Needed: the last piece on a thruster's fixed spindle, which holds the whole hub on. 60 a year.
- Spindle end: M16 × 1.5, standing 16 mm out of the collar that the nut presses on. Spindle and collar are titanium grade 2.
- The collar's seat is flat, from 17 to 46 mm in diameter.
- Astern thrust of up to 3.1 kN pulls on the nut, and the thrust reverses often. It must not work loose.
- The crew undoes it on deck with a common 24 mm spanner.
- The thread's end must be covered against knocks and growth.
- Ropes should slide off it. Open sea water for months.

A closed nut covers the spindle's end, and titanium grade 2 needs no coating against the sea. But dry titanium seizes on titanium, so the spindle's thread and the nut's seat get anti-seize paste each time the nut goes on. At 3.1 kN an M16 sees about 20 MPa, so locking matters more than strength.

The thread is 18.3 deep for 16 mm of spindle, so the nut seats on the collar before the thread runs out. The 14.5 mm tapping bore goes to 20.6, and 2.4 mm of roof closes the 23 mm nut. The bore's floor is flat and is finished with an end mill: a common drill's point is 4.4 mm long, and at that depth would break through the roof.

An M4 set screw in one flat, 8 mm up, bears on the spindle's thread and keeps the nut from turning. The wall there is 4 mm, just the length of the screw, so it ends flush. The spanner alone does not undo the nut: the crew first slackens this screw with a 2 mm hexagon key, or it scores the spindle's thread.

Below the 24 mm hexagon a round base, 27.5 mm wide and 4 high, spreads the load and keeps the spanner off the collar. The outer end tapers to 14 mm over the last 6 mm, so a rope slides off. It is tapped and turned from bar, then the hexagon is milled.

The part in build123d (millimetres):

```python
"""Cap nut."""

from math import cos, radians, sin, tan
from build123d import *

def polar(r, angle):
    return r * cos(radians(angle)), r * sin(radians(angle))


edge = 0.5
fine_pitch = 1.5
spindle_thread = 16
nut_l = 23
nut_af = 24
nut_d = 27.5
nut_base = 4
nut_tip_d = 14
nut_cone = 6
nut_tap_l, nut_drill_l = 18.3, 20.6
set_screw_d = 4
set_screw_z = 8
set_screw_angle = 60


def face_up(z):
    return Plane.XY.offset(z)


def face_down(z):
    return Plane((0, 0, z), x_dir=(1, 0, 0), z_dir=(0, 0, -1))


def half_section(*corners):
    """Corners are (diameter, z). A third number chamfers that corner; a negative one rounds it."""
    with BuildSketch(Plane.XZ) as section:
        Polygon(*[(c[0] / 2, c[1]) for c in corners], align=None)
        for d, z, size in (c for c in corners if len(c) == 3):
            corner = section.vertices().sort_by_distance((d / 2, z, 0))[0]
            chamfer(corner, size) if size > 0 else fillet(corner, -size)
    return section.sketch


def hole_cutter(d, depth, point=False):
    """A hole down from the origin, flat or ending in the drill's point."""
    with BuildPart(mode=Mode.PRIVATE) as cutter:
        revolve(half_section((0, 0), (d, 0), (d, -depth), (0, -depth - point * d / 2 * tan(radians(31)))), Axis.Z)
    return cutter.part


def holes(face, places, d, depth, point=False):
    cutter = hole_cutter(d, depth, point)
    with Locations(*[face.shift_origin((x, y, face.origin.Z)) for x, y in places]):
        add(cutter, mode=Mode.SUBTRACT)


def radial_holes(outside, z, angles, d):
    with Locations(*[Plane((*polar(outside / 2, a), z), z_dir=(*polar(1, a), 0)) for a in angles]):
        Hole(d / 2, outside / 2)


with BuildPart() as nut:
    revolve(half_section((0, 0), (nut_d, 0, edge), (nut_d, nut_l - nut_cone), (nut_tip_d, nut_l), (0, nut_l)), Axis.Z)
    with BuildSketch(face_up(nut_base)):
        Circle(nut_d)
        RegularPolygon(nut_af / 2, 6, major_radius=False, rotation=30, mode=Mode.SUBTRACT)
    extrude(amount=nut_l, mode=Mode.SUBTRACT)
    holes(face_down(0), [(0, 0)], spindle_thread, nut_tap_l)
    holes(face_down(0), [(0, 0)], spindle_thread - fine_pitch, nut_drill_l)
    radial_holes(nut_af, set_screw_z, [set_screw_angle], set_screw_d)

result = nut.part
```
